A transformer's coil is wound on a paper tube that slides over the core's centre leg with play. Something must take up that play at both flat faces of the leg, or the coil will rattle. Design one piece to serve either face.

Heights are from the tube's lower end.

- The gap between leg and tube is 0.5 mm. The leg is a stack of steel sheets, 44.4 mm wide at this face. The tube has a 1.2 mm wall, and both give slightly under pressure.
- The tube is 65 mm long. Its bore is flat for 43.7 mm across the gap, between rounded corners.
- The piece goes in from below. A steel foot, 2 mm below the tube, then blocks the way in.
- The coil weighs about 2 kg. Three times its weight, 59 N, may press it towards either face.
- Class 130 heat, vibration at 120 Hz (twice the supply's 60 Hz), varnish and baking.
- Yearly need: 10,000.

To stop the rattle the piece must be tight, so it is 0.6 mm thick for a 0.5 mm gap. The tube and the steel sheets give the other 0.1 mm.

G10 glass laminate is stiff enough to be driven as a thin strip, and it suits class 130. The pieces are sawn from strip that already has one tapered edge, so each needs only a cut to width.

The last 20 mm taper on both faces to a 0.2 mm tip. The first 15 mm are thinner than the gap, so the wedge enters freely and lines itself up before it starts to bind.

It is 58 mm long. With its heel flush with the tube's lower end, it clears the foot by 2 mm, and the tip stops 7 mm short of the upper end. The 40 mm width keeps its edges about 1.8 mm clear of the bore's rounded corners.

About 43 mm of the length is tight. The coil's load presses on it with only 59 / (40 x 43) = 0.03 MPa.

CAD program (FreeCAD, mm):

```python
"""Wedge, built lying flat: its heel is at Y = 0, the tube's lower end, and Y runs up the tube."""

import FreeCAD as App
import Part
from FreeCAD import Vector

WEDGE_T, WEDGE_W, WEDGE_L = 0.6, 40, 58  # thicker than its gap: the tube gives and the leg's sheets close up
WEDGE_TIP, WEDGE_TAPER = 0.2, 20


def wedge_section():
    """From heel to tip, which is tapered on both faces."""
    half = [(0, WEDGE_T / 2), (WEDGE_L - WEDGE_TAPER, WEDGE_T / 2), (WEDGE_L, WEDGE_TIP / 2)]
    return [(y, -z) for y, z in half] + half[::-1]


points = [Vector(-WEDGE_W / 2, y, z) for y, z in wedge_section()]
profile = Part.Face(Part.makePolygon(points + points[:1]))
wedge = profile.extrude(Vector(WEDGE_W, 0, 0))

result = wedge
Part.show(result)
```
